- **Datum:** the front end, on the axis of the lead screw; up is 90°.
- **Job:** encloses the screw and push rod of a linear actuator, keeps the drive nut from turning and carries a switch board above it. Length 229 mm.
- **Drive nut:** slides the length of the stroke inside a 31.7 mm circle. It has three slots 4.9 mm wide at 30°, 150° and 270°, open outward from radius 12.2 mm, and puts 6.8 N m into them. The rod is 24 mm across.
- **Switch board:** 10.6 mm wide and 1.6 mm thick, lower face 25.9 mm above the axis. Slides in from the rear. Switches 6.4 mm wide hang from it towards the nut; solder joints stand 1.2 mm above it.
- **Front cap:** a 31.8 mm spigot, 15 mm long, with three gaps at the slots' angles, at least 5 mm wide and open through to its bore, and three 2.2 mm tapping screws at radius 15 mm, at the slots' angles, 6.5 mm deep.
- **Rear collar:** grips the last 35 mm. Its bore is 35.3 mm, with a slot 14.3 mm wide up to 31.65 mm above the axis. A 2.9 mm tapping screw enters the left side of the slot, seen from the rear, 209 mm from the datum, 22 mm up.
- **Thrust:** none.
- **Mass** counts. 50,000 a year.

Everything but one hole runs the full length, so the part is an extrusion: 6063-T6, sawn to 229 mm, drilled and anodised. With no thrust to carry, a 1.5 mm wall is enough, and aluminium keeps it light.

The outline is a 35 mm round with a 14 mm channel on top, 31.5 mm above the axis. It fits the collar with 0.15 mm all round and cannot turn there.

Three inner ribs, 4.6 mm wide, reach in to radius 12.7 mm. They enter the nut's slots and clear the rod by 0.7 mm. The 6.8 N m comes to about 160 N on each. The same ribs hold the cap's screws in 1.8 mm ports. The ports are open inward by a narrow slit, so the die needs no closed core for them.

Four small ridges in the channel make two grooves, 1.9 mm high, for the 1.6 mm board. A 2.3 mm pilot hole through one channel wall takes the collar's screw.

CAD program (build123d, mm):

```python
"""Guide tube."""

from build123d import *

FRONT = -34
LOCK_X = -54
LOCK_Z = 22
TUBE_L, TUBE_R, CHANNEL_W, CHANNEL_TOP = 229, 17.5, 14, 31.5
TUBE_X = FRONT - TUBE_L
PORT_R = 15
PORT_ANGLE = 30
TUBE_WALL = 1.5
PORT_W = 4.6
PORT_D = 1.8
LOCK_PILOT = 2.3
BOARD_T = 1.6
BOARD_Z = 27.5
SUB, BOTH = Mode.SUBTRACT, Mode.INTERSECT


def span(x0, x1, y0, y1, mode=Mode.ADD):
    Polygon((x0, y0), (x1, y0), (x1, y1), (x0, y1), align=None, mode=mode)


def disc(x, y, d, mode=Mode.ADD):
    with Locations((x, y)):
        Circle(d / 2, mode=mode)


def tube_outline(grow=0.0):
    with BuildSketch() as outline:
        Circle(TUBE_R + grow)
        span(-CHANNEL_W / 2 - grow, CHANNEL_W / 2 + grow, 0, CHANNEL_TOP + grow)
        fillet(outline.vertices().group_by(Axis.Y)[-1], max(1 + grow, 0.4))
        fillet(outline.vertices().filter_by_position(Axis.Y, 1, TUBE_R + grow), 0.8)
    return outline.sketch


def tube_section():
    with BuildSketch() as section:
        add(tube_outline())
        add(tube_outline(-TUBE_WALL), mode=SUB)
        with PolarLocations(PORT_R + 1, 3, PORT_ANGLE):  # ribs that take the cap's screws and key the nut
            RectangleRounded(PORT_W + 2, PORT_W, 0.8)
        with Locations((0, BOARD_Z - BOARD_T / 2)), GridLocations(CHANNEL_W - 2 * TUBE_WALL, BOARD_T + 1.5, 2, 2):
            RectangleRounded(2.2, 1.2, 0.4)  # grooves for the board
        add(tube_outline(), mode=BOTH)
        with PolarLocations(PORT_R, 3, PORT_ANGLE):
            Circle(PORT_D / 2, mode=SUB)
            Polygon((0, 0.35), (-3, 0.9), (-3, -0.9), (0, -0.35), align=None, mode=SUB)
    return section.sketch


with BuildPart() as tube:
    extrude(tube_section(), TUBE_L)
    with BuildSketch(Plane.YZ):
        disc(LOCK_Z, LOCK_X - TUBE_X, LOCK_PILOT)
    extrude(amount=-CHANNEL_W, mode=SUB)

result = tube.part
```
